- Two of these frame the rear doorway of a welded machine base and carry its electrical plate; 10 a year.
- Each stands between two 40 mm square rails, 734 mm apart. Heights below are from the lower rail.
- Outer face: skin screws M4 on the centre line at 54, 209, 364, 519 and 674 mm.
- Outer face, hinge side only: M4 hinge screws at 104, 144, 564 and 604 mm, 1.5 mm from the centre line towards the doorway. The door weighs 6.5 kg, with its centre 338 mm from the hinge line.
- Inner face: 40 mm square arms at 54 and 634 mm hold a 20 kg plate of control gear about 190 mm away, shared by both uprights. An M4 earth screw sits at 720 mm.
- Indoors, painted with the frame, but masked under the earth screw's terminal, which needs bare metal.

Strength hardly matters here. Half the plate's weight at 190 mm bends the upright with 100 N x 0.19 m = 19 N m. A 40 x 40 x 4 mm tube with rounded corners has a section modulus of 5,900 mm³, so the stress is 3 MPa.

The wall is what counts, because every screw is threaded straight into it. Four millimetres give M4 nearly six turns, and no nuts have to be held inside a closed tube. The 40 mm width matches rails and arms, so the welded joints lie flush and the skin finds a flat face.

The tube is mild steel, sawn square to 734 mm, drilled and tapped before it is welded in.

Only one upright carries hinges, yet both get the hinge holes. That makes them one piece, and the welder cannot put the wrong one on the hinge side.

CAD program (build123d, mm):

```python
"""Upright. It lies along x about its middle: +x is up, -z is the outer face, and -y points to the doorway on the hinge side.
Heights in the constants are from the ground; the lower rail's top, from which the brief counts, is at 126."""

from build123d import *

def pair(v):
    return (-v, v)


def grid(xs, ys):
    return [(x, y) for x in xs for y in ys]


def row(centre, pitch, count):
    return [centre + pitch * (k - (count - 1) / 2) for k in range(count)]


TUBE, TUBE_WALL, TUBE_R = 40, 4, 5
FRAME_TOP = 900
LOW_RAIL_Z = 106
FLOOR_Z = LOW_RAIL_Z + TUBE / 2
UPRIGHT_X, UPRIGHT_L = 360, FRAME_TOP - TUBE - FLOOR_Z
DOOR_GAP = 3
REAR_DOOR_X = UPRIGHT_X - TUBE / 2 - DOOR_GAP
REAR_SKIN_Z = row(490, 155, 5)  # the strip on each side of the door is screwed to its leg and its upright
HINGE_X = -REAR_DOOR_X - DOOR_GAP / 2
HINGE_Z = (250, 710)
HINGE_SPOTS = grid((20,), pair(20))
FRAME_EARTH_Z = 846
WAYS = {"+X": (1, 0, 0), "-X": (-1, 0, 0), "+Y": (0, 1, 0), "-Y": (0, -1, 0), "+Z": (0, 0, 1), "-Z": (0, 0, -1)}
DOWN = (Align.CENTER, Align.CENTER, Align.MAX)
CUT = Mode.SUBTRACT
CENTRE = [(0, 0)]


def on(face, level, spots=CENTRE):
    """Places on a face that looks the given way; a spot lists the two other coordinates in x, y, z order."""
    k = "XYZ".index(face[1])
    across = {"+X": "+Y", "-X": "-Y", "+Y": "-X"}.get(face, "+X")
    return [Location(Plane((*spot[:k], level, *spot[k:]), WAYS[across], WAYS[face])) for spot in spots]


def span(size, centre=0):
    return (centre - size / 2, centre + size / 2)


def block(x, y, z, r=0, along="Z", mode=Mode.ADD):
    """A block between limits, with its edges along one axis rounded."""
    limits = [x, y, z]
    low, high = limits.pop("XYZ".index(along))
    with BuildSketch(Plane(on("+" + along, low, [[sum(v) / 2 for v in limits]])[0])) as outline:
        Rectangle(*[v[1] - v[0] for v in limits])
        if r:
            fillet(outline.vertices(), r)
    extrude(outline.sketch, amount=high - low, dir=WAYS["+" + along], mode=mode)


def drill(places, d, depth):
    with Locations(*places):
        Cylinder(d / 2, depth, align=DOWN, mode=CUT)


def tap_through(places, m, depth):
    drill(places, m, depth)


def square_tube(length):
    """Frame tube along x, about its middle."""
    block(span(length), span(TUBE), span(TUBE), TUBE_R, "X")
    block(span(length), span(TUBE - 2 * TUBE_WALL), span(TUBE - 2 * TUBE_WALL), TUBE_R - TUBE_WALL, "X", CUT)


def tap_tube(face, xs, m):
    tap_through(on(face, TUBE / 2 * sum(WAYS[face]), grid(xs, (0,))), m, TUBE_WALL)


def hinge_spots(side):
    """The screws of the rear door's hinges, as x and z: side 1 in the door, -1 in the upright."""
    return [(HINGE_X + side * x, z + dz) for z in HINGE_Z for x, dz in HINGE_SPOTS]


middle = FLOOR_Z + UPRIGHT_L / 2
with BuildPart() as rail:
    square_tube(UPRIGHT_L)
    tap_tube("+Z", [FRAME_EARTH_Z - middle], 4)
    tap_tube("-Z", [z - middle for z in REAR_SKIN_Z], 4)
    tap_through(on("-Z", -TUBE / 2, [(z - middle, -x - UPRIGHT_X) for x, z in hinge_spots(-1)]), 4, TUBE_WALL)

result = rail.part
```
